A wing lock on a solar array has a shaft that turns by hand in two plates at each hinge. Measured outward from the hinge's middle, the plates lie at -31.75 to -19.05 and 19.05 to 31.75 mm, with 16.5 mm bores. This end piece of the shaft runs in them. At its outer end it carries a catch plate, from 33.25 to 41.2 mm, with a bore of 16.1 mm. At its inner end it enters a tube of 16.05 mm bore that starts at -32 mm; a 5 mm spring pin crosses both at -51.8 mm. The catch is pulled with 1.4 kN in a storm, and the hand gives about 22 N m. It lives outdoors, greased. Eighty are made each year.

Solid bar suits a piece that is shaft, bearing and weld seat at once. S355 rod of 15.875 mm slides into the tube with 0.2 mm of play. It has 0.6 mm in the plates, enough to turn freely when greased, even if welding has moved them a little.

The length of 108 mm runs from the catch's outer face, through both plates, to 35 mm inside the tube. The catch is welded on flush with the end.

The catch pulls 5.5 mm outside the nearest plate: 1,400 N x 5.5 mm on 393 mm³ is only 20 MPa. Fit sets the diameter, not strength.

One 5 mm hole goes right across, 15 mm from the inner end, for the spring pin. The shaft can so be taken apart, as it must be to get through the plates. Sawing and one drilled hole are all the work.

The model, in build123d:

```python
"""Lock stub, outward along z from its inner end, which lies at -66.8 mm from the hinge's middle."""

import math
from collections import namedtuple
from build123d import *

Round = namedtuple("Round", "d wall")  # round tube; wall 0 is rod
Drilled = namedtuple("Drilled", "at along d depth tapped pitch", defaults=(False, None))
STANDING = (Align.CENTER, Align.CENTER, Align.MIN)


def polar(r, angle):
    return r * math.cos(math.radians(angle)), r * math.sin(math.radians(angle))


def radial(d_tube, angle, z, d, depth, tapped=False, pitch=None):
    """A hole from the outside of a round piece toward its axis."""
    return Drilled((*polar(d_tube / 2, angle), z), (*polar(-1, angle), 0), d, depth, tapped, pitch)


LOCK_STUB = Round(15.875, 0)
LOCK_STUB_L = 108
SPRING_PIN_D = 5
SPRING_PIN_IN = 15
LOCK_STUB_HOLES = [radial(LOCK_STUB.d, 0, SPRING_PIN_IN, SPRING_PIN_D, LOCK_STUB.d)]


def profile(section):
    """The section of a tube or rod."""
    with BuildSketch() as sketch:
        if isinstance(section, Round):
            Circle(section.d / 2)
            if section.wall:
                Circle(section.d / 2 - section.wall, mode=Mode.SUBTRACT)
        else:
            RectangleRounded(section.w, section.h, 1.5 * section.wall)
            RectangleRounded(section.w - 2 * section.wall, section.h - 2 * section.wall, 0.5 * section.wall, mode=Mode.SUBTRACT)
    return sketch.sketch


def drill(holes):
    """Cuts the holes into the part that is being built."""
    for hole in holes:
        with Locations(Plane(hole.at, z_dir=hole.along)):
            Cylinder(hole.d / 2, hole.depth, align=STANDING, mode=Mode.SUBTRACT)


section = LOCK_STUB
length = LOCK_STUB_L
holes = LOCK_STUB_HOLES

with BuildPart() as length_of_stock:
    extrude(profile(section), amount=length)
    drill(holes)

result = length_of_stock.part
```
